Design the plate that closes the rear of a hydraulic crawler's frame and carries its connections. Positions are (left of centreline, above floor) in mm.
- Fits between side walls whose inner faces are at ±89, from 102 to 272 high.
- An oil manifold sits on its rear face. Eight hose fittings, 25.4 across corners, pass forward at ±29 and ±65, heights 209 and 249. The block has 9 mm through holes at (±76, 229), (0, 209) and (0, 249).
- A round junction can, 76 across, sits at (-54, 150). It has four M5 threads on a 67 circle, at 45 degrees to the vertical, and three cable glands that reach 20 from its centre and pass forward.
- A towing eye with an M12 shank at (42, 148) pulls straight back with 3.3 kN.
- An earthing lead needs a screwed point.
- Sludge and wash water. 40 a year.

The towing eye sets the thickness. Take a strip 80 mm high across the 178 mm span, resting freely on the walls. 3.3 kN at 47 mm from one wall bends it with 114 N m. Less the 13.5 mm hole, 8 mm plate has 709 mm³, so 161 MPa. 304 yields at 210, and the welded edges help.

The piece is a flat laser-cut rectangle, 178 x 170. The eight hose holes are 29 mm, which lets a fitting's hexagon through, so the manifold comes off with its hoses' fittings in place. At least 7 mm of plate is left between one hose hole and the next.

The manifold's four screws go into M8 threads in the plate. The can gets one 45 mm hole for all three glands and four 5.5 mm holes, so its screws go in from the front. The earth point is an M8 thread at (74, 176), clear of can and eye.

The part in CadQuery (millimetres):

```python
"""Tail plate, drawn flat: x runs left from the centreline, y up from the floor, z forward from the rear face."""

import math
import cadquery as cq

SIDES = (-1, 1)  # right, left
CLEAR = {3: 3.4, 5: 5.5, 6: 6.6, 8: 9, 10: 11, 12: 13.5, 16: 17.5}  # clearance holes
INNER_Y = 89
DECK_Z = 272
TAIL_Z = 102
TAIL_T = 8
EYE_AT, EARTH_AT = (42, 148), (74, 176)  # (x, y) of the towing eye and of the earthing screw
MANIFOLD_Z = 229
PORT_ROW = 20
HOSE_Y = (29, 65)
HOSE_PORTS = [(s * y, row * PORT_ROW) for row in SIDES for s in SIDES for y in HOSE_Y]  # lower row: tracks; upper row: lift, cutter
MANIFOLD_SCREWS = [(-76, 0), (76, 0), (0, -20), (0, 20)]
CAN_Y = -54
CAN_Z = 150
CAN_PCD = 67
GLAND_R = 11.5


def ring_of(radius, count, start=0):
    """Points evenly round a circle."""
    return [(radius * math.cos(a), radius * math.sin(a)) for a in (math.radians(start + k * 360 / count) for k in range(count))]


CAN_HOLES = ring_of(CAN_PCD / 2, 4, 45)

plate = (
    cq.Workplane("XY", origin=(0, TAIL_Z, 0))
    .box(2 * INNER_Y, DECK_Z - TAIL_Z, TAIL_T, centered=(True, False, False))
)
plate = (
    plate.faces(">Z").workplane(origin=(0, MANIFOLD_Z, 0))
    .pushPoints(HOSE_PORTS).hole(29)
    .faces(">Z").workplane(origin=(0, MANIFOLD_Z, 0))
    .pushPoints(MANIFOLD_SCREWS).hole(8)  # M8
)
plate = (
    plate.faces(">Z").workplane(origin=(CAN_Y, CAN_Z, 0))
    .hole(2 * (GLAND_R + 11))
    .faces(">Z").workplane(origin=(CAN_Y, CAN_Z, 0))
    .pushPoints(CAN_HOLES).hole(CLEAR[5])
)
plate = (
    plate.faces(">Z").workplane(origin=(0, 0, 0))
    .pushPoints([EYE_AT]).hole(CLEAR[12])
    .faces(">Z").workplane(origin=(0, 0, 0))
    .pushPoints([EARTH_AT]).hole(8)  # M8
)

result = plate
```
